Foot of the tow bail on the back of a pipe crawler. Datum: plate centre on the hull's flat rear wall.
- Hull: two M6 threads at ±50 mm, on the centre line. The wall is 114 mm wide.
- Bail: a U of Ø8 steel rod, legs at ±38 mm, to be joined permanently. Its crossbar stands 55 mm behind the wall and 10 mm above centre.
- Room: the lid's joint is 10 mm above centre; a sonde's Ø16 body starts 11 mm below.
- Load: 1,000 N straight back on the crossbar when a stuck crawler is hauled out.
- Wet and abrasive. 300 a year.

A flat strip with four holes is a laser job, and S235 welds readily to the rod. The strip is 114 × 19 mm, the full width of the wall and just inside the height that is free.

Thickness comes from the pull. Each leg brings 500 N, 12 mm inboard of its screw, so the strip bends with 6 N m. At the 8.3 mm rod hole only 10.7 mm of width is left. In 5 mm plate that gives 135 MPa. The crossbar's 10 mm offset also twists the strip, for about 40 MPa of shear. Together that is well below yield even if the weld adds nothing.

The rod holes go right through, so the legs are located before welding and can be welded from both faces. They end 1 mm short of the back face, and the weld there is dressed flush, so that the plate lies flat on the hull. On the outer face the M6 screw heads stand only 3 mm from the legs, so the fillet's leg length is held to 2 mm. The screw holes are 6.6 mm, which leaves room for weld distortion. The corners are rounded to 5 mm. Plate and bail are painted after welding, because bare S235 rusts in the wet; paint that grit wears through has to be touched up.

The part in CadQuery (millimetres):

```python
"""Bail plate, drawn lying flat: z = 0 is the face on the hull's rear wall, and z points back, away from the hull."""

import cadquery as cq

CLEARANCE = {2: 2.4, 2.5: 2.9, 3: 3.4, 4: 4.5, 5: 5.5, 6: 6.6, 8: 9}
SIDE = 57
GUARD_D = 8
BRACKET_T = 5
BAIL_X = 38
BAIL_SCREW_X = 50

result = (
    cq.Workplane("XY")
    .box(2 * SIDE, 19, BRACKET_T, centered=(True, True, False))
    .edges("|Z")
    .fillet(5)
    .faces(">Z")
    .workplane(origin=(0, 0, BRACKET_T))
    .pushPoints([(s * BAIL_SCREW_X, 0) for s in (-1, 1)])
    .hole(CLEARANCE[6])
    .pushPoints([(s * BAIL_X, 0) for s in (-1, 1)])
    .hole(GUARD_D + 0.3)
)
```
